A 27 kg home robot drives on two aluminium wheels that need a tread; 40 treads are wanted a year. The rim is a plain cylinder, 158 mm in diameter and 26 mm wide, with 1 mm chamfers at both edges. The wheel's axis must run 85 mm above the floor. Each wheel carries up to 115 N and drives with up to 6 Nm, climbs square 12 mm door sills, and turns on the spot on wood, tiles and short carpet. A pulley hub lies 4 mm inboard of the rim's inner edge, so the tread may not spread far that way.

Grip on a square sill matters most, so the tread is natural rubber. A plain ring releases easily from a two-part press mould, which is a small tool.

The axle height fixes the outside at 170 mm. With the 158 mm rim that leaves about 6 mm of rubber, enough to soften tiles and sill edges. A bore of 158.1 mm would leave 0.05 mm all round for adhesive. That is too fine for moulded rubber: a bore of this size varies by about 1 mm either way, so some rings would stand 0.55 mm clear of the rim and bond badly. I therefore mould the ring with a 155 mm bore and a 167 mm outside, and the model below shows it in that state. Even the widest bore, 156 mm, is 2 mm smaller than the rim. The ring goes on with about 2% stretch, grips the rim while the adhesive sets, and measures 170 mm outside once fitted.

The bond has ample area. At 6 Nm the tread pushes with 71 N, spread over the rim's 24 mm wide cylinder: about 0.006 MPa.

I keep the width at the rim's 26 mm, so the full 4 mm to the pulley hub stays free. Both outer edges have a 4 mm radius. They leave an 18 mm flat tread and no sharp corner to catch on carpet when the robot turns on the spot.

The part in CadQuery (millimetres):

```python
"""Tyre, as moulded. z runs outward along the wheel's axis from the robot's centre plane; the rim's inner edge is at z = 162."""

import cadquery as cq

WHEEL_R = 85
RIM_X = 162
RIM_W = 26
TYRE_T = 6
UNDERSIZE = 1.5  # the ring is moulded so much smaller in radius, and stretches onto the rim


result = (
    cq.Workplane("XY", origin=(0, 0, RIM_X))
    .circle(WHEEL_R - UNDERSIZE)
    .circle(WHEEL_R - TYRE_T - UNDERSIZE)
    .extrude(RIM_W)
    .edges(cq.selectors.RadiusNthSelector(-1))
    .fillet(4)
)
```
